The feed screw of a pellet stove needs a housing: 3,000 a year, one each.

Datum: z runs up the screw's axis, which is inclined at 60°, from abreast of the centre of the outlet chute's mouth; y points to the hopper, x to the right.

- Screw: 50 mm across, turning at 2 rpm, flight from z = -160 to -16. A jam puts 15 N·m on the housing.
- End plates: 6 mm steel, against z = -165 and z = 36.
- Chute: steel tube, 46 mm bore, its mouth centred on y = -30, z = 0.
- Hopper: flat floor on the plane y = 27. Its intake is 54 mm wide, from z = -157 to -69. Four M5 studs come through at x = ±43.5, z = 20 and -130, and need 4 mm of shift along z either way.
- Right side: thermostat clip with two M3 screws at z = -60, y = -14 and 6; a 6 mm pressure tube at y = -4, z = 24.

Dry dust, up to 85 °C. A full hopper adds 150 N.

A tube would need a cut-out and a saddle to meet the hopper's flat floor. An open channel with flanges meets it directly, and the brake can form it from one blank. So the trough is a U, 54 mm wide and 54 mm deep inside, which leaves about 2 mm round the screw. Two flanges spread to x = ±52 on the hopper's plane.

The sheet is 3 mm S235, so the clip's M3 screws get six threads straight in the wall and need no nuts inside. It also suits welding to the end plates and chute.

The studs pass through slots of 7 × 15 mm, which let the studs shift 4 mm along the trough either way, even at their 6.5 mm weld collars. The outlet in the floor is 46 mm long and 40 mm wide, within the chute's bore. A 6.2 mm hole takes the pressure tube.

It is laser cut, folded four times, tapped, and painted with the welded body.

The part in CadQuery (millimetres):

```python
"""Trough."""

import cadquery as cq

PLATE = 2
CHUTE_D = 50
TROUGH = 54
TROUGH_T = 3
TROUGH_FLANGE = 52
FOOT = -165
HEAD = 36
TROUGH_STUDS = [(s * 43.5, z) for s in (-1, 1) for z in (20, -130)]
STUD_SLOT = (7, 15)
BULB_AT = (-4, -60)
SADDLE_PITCH = 20
STUB_AT = (-4, 24)
STUB_D = 6


def front(y):
    """The plane square to the y axis at y, with x across and z up the screw; its normal points away from the hopper."""
    return cq.Workplane("XZ", origin=(0, y, 0))


inside, out = TROUGH / 2, TROUGH / 2 + TROUGH_T
under = inside - TROUGH_T

trough = (
    cq.Workplane("XY", origin=(0, 0, FOOT))
    .polyline([
        (-TROUGH_FLANGE, under), (-out, under), (-out, -out),
        (out, -out), (out, under), (TROUGH_FLANGE, under),
        (TROUGH_FLANGE, inside), (inside, inside), (inside, -inside),
        (-inside, -inside), (-inside, inside), (-TROUGH_FLANGE, inside),
    ])
    .close()
    .extrude(HEAD - FOOT)
    # Corners are bent to the sheet thickness inside
    .edges("|Z exc (<X or >X or <Y or >Y)").fillet(TROUGH_T)
    .edges("|Z and (<Y or >Y) exc (<X or >X)").fillet(2 * TROUGH_T)
)

outlet = front(-out).slot2D(CHUTE_D - 2 * PLATE, 40, 90).extrude(-TROUGH_T)  # outlet into the chute
stud_slots = (
    front(inside)
    .pushPoints(TROUGH_STUDS)
    .rect(*STUD_SLOT)
    .extrude(TROUGH_T)
    .edges("|Y").fillet(3)
)  # long enough for the hopper's studs to shift 4 mm along z either way
saddle_holes = (
    cq.Workplane("YZ")
    .pushPoints([(BULB_AT[0] + s * SADDLE_PITCH / 2, BULB_AT[1]) for s in (-1, 1)])
    .circle(3 / 2)
    .extrude(out)
)  # M3
stub_hole = cq.Workplane("YZ").center(*STUB_AT).circle((STUB_D + 0.2) / 2).extrude(out)

result = trough.cut(outlet).cut(stud_slots).cut(saddle_holes).cut(stub_hole)
```
